- One of two crossing blades of hand snips for 1.2 mm steel sheet: jaw in front, lever behind. Datum: centre bolt axis, x rearward, shear plane z = 0; this blade lies above it, edge facing +y.
- Bolt: 8.96 mm shank; 12.5 mm head bearing at z = 5.5.
- Opposing edge, shut: an arc through (-57, 0), (-32, -3.8), (-16, -2.9).
- Lever rivet: 5.85 mm at (48.5, 11), between handle walls at z = -4.3 and 6.3.
- Clear the handles' noses, radius 8 about (21.5, 0).
- Closing stops against the opposing lever at (48.5, 0). Opening stops against the handle's edge (x = 46, y = 21 to 23) once that has turned 9.6° about the rivet.
- A 1.8 mm spring leg presses below the rivet at z = -3.2.
- Load: 1,830 N at the rivet when shut, rising to 2,010 N when open, balanced by sheet 23 to 55 mm ahead of the bolt.
- Damp sites; 200,000 a year.

The edge must be hard and the lever tough, so I forge 42CrMo4, temper it and induction-harden only the jaw. Hard chrome resists damp.

The hub is 8 mm thick above the shear plane. Behind it the lever jogs down 4 mm to lie centrally on that plane, and a boss fills the handle up to z = 6. The jog's hollow corners have a 10 mm radius because the neck is most loaded there. A hollow of 8.6 mm radius clears the noses.

The edge is a crowned arc that mirrors its mate, with a 75° ground land and a wide bevel behind it. At the throat both run out on a 3 mm radius, so no notch sits at the jaw's root. The front of the ground face leans up to 0.025 mm over the shear plane to press the edges together.

The bolt gets a 9 mm bore and a 13 mm recess, 2.5 mm deep. A milled heel and shoulder form the stops. The heel ends at z = -1.8, which leaves room for the spring leg. Forging asks for 6° of draft.

The model, in FreeCAD:

```python
"""Near blade."""

import math
import FreeCAD as App
import Part
from FreeCAD import Vector


def tan(degrees):
    return math.tan(math.radians(degrees))


TANG_PIN = (48.5, 11)
BLADE_T = 8
FORGE_DRAFT = 6
FORGE_R = 0.8
EYE_R = 6
EDGE = [(-57, 0), (-32, 3.8), (-16, 2.9)]  # the crowned cutting edge, from beyond the tip to the throat
RUN_OUT_R, RUN_OUT_ANGLE = 3, 60  # land and bevel leave the throat on this arc, so that the jaw's root has no notch
EDGE_ANGLE = 75  # of the ground land
LAND_W, LAND_H = 0.5, 2.1
SET, SET_X = 0.025, EDGE[1][0]  # from the crown on, each jaw leans over the shear plane, this far at the edge's end, so that the edges press where they cross
TIP_X = -55.5
JAW = [(-11, 2.7, 5), (-33.5, 6.5, 90), (TIP_X, 1.1, 1.1), (TIP_X, -1.4, 1.1), (-30, -7.3, 400)]  # as forged, with stock on the edge
HUB = [(11.6, -13.3, 12), (13.4, 10.1, 8.6)]  # then the hollow that clears the handles' noses
EYE = [(TANG_PIN[0] + EYE_R, 4.05, EYE_R), (TANG_PIN[0] + EYE_R, TANG_PIN[1] + EYE_R, 5.5)]
TANG_TOP, TANG_BOTTOM = BLADE_T / 2, -BLADE_T / 2
BOSS_D, BOSS_TOP = 9.6, 6  # on the eye; it fills the handle's nose
STOP_STOCK, STOP_CUTTER_D = 1, 6  # both stops are milled
HEEL_W, HEEL_R, HEEL_Z = 7, 2, (-1.8, 3)  # the closed stop: the heels under the two eyes meet on the centre line
SHOULDER_X, SHOULDER_Y = 44.1, 20.2  # the open stop, and where its flat begins
SHOULDER = [(SHOULDER_X + STOP_STOCK, TANG_PIN[1] + EYE_R, 1.5), (SHOULDER_X + STOP_STOCK, 22.3, 1.5)]
STOP_CUTS = [(SHOULDER_X + STOP_CUTTER_D / 2, SHOULDER_Y + STOP_CUTTER_D / 2, STOP_CUTTER_D, 90), (TANG_PIN[0], -STOP_CUTTER_D / 2, 2 * HEEL_W, 0)]  # (x, y, run, angle)
JAW_TOP = [(-57, 2.4), (-32, 6.2), (-11.5, BLADE_T)]  # (x, z)
BEVEL_CREST = [(-57, -6.4), (-40, -5), (-19, -3.8), (-13.7, -2.2), (-10.4, 1.5)]
TANG_BACK = [(32, 21, 60), (20, 21, 20), (9, 18, 40), (0.5, 14, 15)]
JOG_AT, JOG_RUN, JOG_SLANT, JOG_R = (15, 14), 5, 18, 3
JOG_FILLET = 10  # in the jog's two hollow corners, where the neck is most loaded
PARTING_Z = 1.3
FACE_RELIEF = 0.4  # the shear face stands this proud of the neck
FACE_STOCK = 1.2
FACE_STEP = [(-2.5, 16), (11.3, 8.6, 12), (16, -1)]
FACE_END_X, FACE_END_Y = 13.7, 14.4  # the shear face is ground this far, short of the jog's fillet
DIE_MARK, DIE_MARK_D, DIE_MARK_DEPTH = (26, 15.5), 8.4, 0.3
BORE_D, RECESS_D, RECESS_DEPTH, RECESS_R = 9, 13, 2.5, 0.5
PIN_HOLE = 6


def turn(vector, degrees):
    """The vector turned about z."""
    c, s = math.cos(math.radians(degrees)), math.sin(math.radians(degrees))
    return Vector(vector.x * c - vector.y * s, vector.x * s + vector.y * c, 0)


def shape(corners, z, inset=0):
    """A closed wire through corners, counterclockwise, rounded where they have a radius."""
    points = [Vector(c[0], c[1], z) for c in corners]
    normals = [turn((b - a).normalize(), 90) for a, b in zip(points, points[1:] + points[:1])]
    lines = []
    for i, (point, corner) in enumerate(zip(points, corners)):
        before, after = normals[i - 1], normals[i]
        miter = (before + after) * (1 / (1 + before.dot(after)))
        line = [point + miter * inset]
        if len(corner) > 2:
            r = math.copysign(corner[2], before.cross(after).z)  # negative in a hollow corner
            middle = (before + after).normalize()
            line = [point + miter * r - n * (r - inset) for n in (before, middle, after)]
        lines.append(line)
    edges = []
    for line, following in zip(lines, lines[1:] + lines[:1]):
        if len(line) > 1:
            edges.append(Part.Arc(*line).toShape())
        edges.append(Part.LineSegment(line[-1], following[0]).toShape())
    return Part.Wire(edges)


def drafted(corners, z, height):
    """The shape through corners at z, extruded up or down with the forging's draft."""
    wires = [shape(corners, z + rise, abs(rise) * tan(FORGE_DRAFT)) for rise in (0, height)]
    return Part.makeLoft(wires, True, True)


def cutter(sections):
    """The ruled solid between two sections (z, points), each of two arcs through five points, then straight lines."""
    wires = []
    for z, line in sections:
        points = [Vector(p[0], p[1], z) for p in line]
        wires.append(Part.Wire([
            Part.Arc(*points[0:3]).toShape(),
            Part.Arc(*points[2:5]).toShape(),
            *Part.makePolygon(points[4:] + points[:1]).Edges,
        ]))
    return Part.makeLoft(wires, True, True)


def cutting_edge():
    return Part.Arc(*[Vector(x, y, 0) for x, y in EDGE]).toShape()


def edge_points(inset=0):
    """Three points from tip to throat, inset behind the cutting edge."""
    edge = cutting_edge()
    first, last = edge.ParameterRange
    return [edge.valueAt(t) + turn(edge.tangentAt(t), -90) * inset for t in (first, (first + last) / 2, last)]


def run_out_points(inset=0, count=2):
    """Points that follow those of the edge, on the arc that leads out of the throat."""
    edge = cutting_edge()
    throat = edge.LastParameter
    inward = turn(edge.tangentAt(throat), -90)
    centre = edge.valueAt(throat) - inward * RUN_OUT_R
    return [centre + turn(inward, RUN_OUT_ANGLE * (i + 1) / count) * (RUN_OUT_R + inset) for i in range(count)]


def middle_normal(face):
    """The outward normal in the middle of a face."""
    u0, u1, v0, v1 = face.ParameterRange
    return face.normalAt((u0 + u1) / 2, (v0 + v1) / 2)


def forging():
    """The forging of both blades, with stock on the shear face, the edge and the stops."""
    top, bottom = TANG_TOP, TANG_BOTTOM

    # the side view: jog, raised shear face and tapering jaw
    side = shape([
        (-90, FACE_RELIEF), (0, FACE_RELIEF, JOG_FILLET), (JOG_RUN, bottom, JOG_R), (60, bottom),
        (60, top), (JOG_RUN, top, JOG_FILLET), (0, BLADE_T, JOG_R), (-90, BLADE_T),
    ], -60)
    levels = Part.Face(side).extrude(Vector(0, 0, 120))
    levels.Placement = App.Placement(Vector(*JOG_AT, 0), App.Rotation(JOG_SLANT, 0, 90))
    face_step = [(-60, -15), (FACE_STEP[2][0], -15), *FACE_STEP[::-1], (-60, FACE_STEP[0][1])]
    levels = levels.fuse(drafted(face_step, FACE_RELIEF, -FACE_RELIEF - FACE_STOCK))
    tip, middle, root = [Vector(x, -20, z) for x, z in JAW_TOP]
    above = Part.Wire([
        Part.Arc(tip, middle, root).toShape(),
        *Part.makePolygon([root, Vector(root.x, -20, 10), Vector(tip.x, -20, 10), tip]).Edges,
    ])
    levels = levels.cut(Part.Face(above).extrude(Vector(0, 40, 0)))

    # the outline, drafted both ways and rounded
    outline = JAW + HUB + EYE + SHOULDER + TANG_BACK
    blank = (
        drafted(outline, PARTING_Z, BLADE_T - PARTING_Z + 0.5)
        .fuse(drafted(outline, PARTING_Z, bottom - PARTING_Z - 0.5))
        .common(levels)
    )
    flanks = [e for f in blank.Faces if abs(middle_normal(f).z) < 0.3 and f.BoundBox.ZMax > 1 for e in f.Edges]
    faces = [f for f in blank.Faces if middle_normal(f).z > 0.5 or middle_normal(f).z < -0.5 and f.CenterOfMass.x > 0]
    rims = [e for f in faces for e in f.Edges if any(e.isSame(flank) for flank in flanks)]
    blank = blank.makeFillet(FORGE_R, rims)

    # the wide bevel
    foot = edge_points(LAND_W) + run_out_points(LAND_W)
    blank = blank.cut(cutter([
        (z, [*line, (line[4][0], 10), (line[0][0], 10)])
        for z, line in ((LAND_H, foot), (BLADE_T + 0.2, BEVEL_CREST))
    ]))

    blank = blank.cut(Part.makeCone(
        DIE_MARK_D / 2, DIE_MARK_D / 2 - DIE_MARK_DEPTH / 2, DIE_MARK_DEPTH, Vector(*DIE_MARK, bottom)
    ))
    boss_h = BOSS_TOP - top
    blank = blank.fuse(Part.makeCone(
        BOSS_D / 2, BOSS_D / 2 - boss_h * tan(FORGE_DRAFT), boss_h, Vector(*TANG_PIN, top)
    ))

    left, right = TANG_PIN[0] - HEEL_W / 2, TANG_PIN[0] + HEEL_W / 2
    low, high = -STOP_STOCK, TANG_PIN[1] - STOP_STOCK
    heel = [(left, low, HEEL_R), (right, low, HEEL_R), (right, high, HEEL_R), (left, high, HEEL_R)]
    for z in HEEL_Z:
        blank = blank.fuse(drafted(heel, PARTING_Z, z - PARTING_Z))
    return blank


def stop_cut(x, y, run, angle):
    """The slot that the stop cutter sweeps, centred on x, y."""
    r = STOP_CUTTER_D / 2
    centre = Vector(x, y, -BLADE_T)

    def at(u, v):
        return centre + turn(Vector(u, v, 0), angle)

    h = run / 2
    wire = Part.Wire([
        Part.LineSegment(at(-h, -r), at(h, -r)).toShape(),
        Part.Arc(at(h, -r), at(h + r, 0), at(h, r)).toShape(),
        Part.LineSegment(at(h, r), at(-h, r)).toShape(),
        Part.Arc(at(-h, r), at(-h - r, 0), at(-h, -r)).toShape(),
    ])
    return Part.Face(wire).extrude(Vector(0, 0, 2 * BLADE_T))


def blade():
    """The forging with its ground face and edge, milled stops and tang hole."""
    ground = [(EDGE[0][0], -SET), (SET_X, 0), (FACE_END_X, 0), (FACE_END_X, -2), (EDGE[0][0], -2), (EDGE[0][0], -SET)]
    wire = Part.makePolygon([Vector(x, -FACE_END_Y, z) for x, z in ground])
    part = forging().cut(Part.Face(wire).extrude(Vector(0, 2 * FACE_END_Y, 0)))
    for x, y, run, angle in STOP_CUTS:
        part = part.cut(stop_cut(x, y, run, angle))
    beyond = edge_points(-8)
    part = part.cut(cutter([
        (z, edge_points(z / tan(EDGE_ANGLE)) + run_out_points(z / tan(EDGE_ANGLE)) + beyond[::-1])
        for z in (-SET, BLADE_T + 0.5)
    ]))
    return part.cut(Part.makeCylinder(PIN_HOLE / 2, 2 * BLADE_T, Vector(*TANG_PIN, -BLADE_T)))


bore = Part.makeCylinder(BORE_D / 2, 2 * BLADE_T, Vector(0, 0, -BLADE_T))
recess_z = BLADE_T - RECESS_DEPTH
recess = Part.makeCylinder(RECESS_D / 2, RECESS_DEPTH, Vector(0, 0, recess_z))
recess = recess.makeFillet(RECESS_R, [e for e in recess.Edges if e.BoundBox.ZMax < recess_z + 0.1])

result = blade().cut(recess).cut(bore).removeSplitter()
Part.show(result)
```
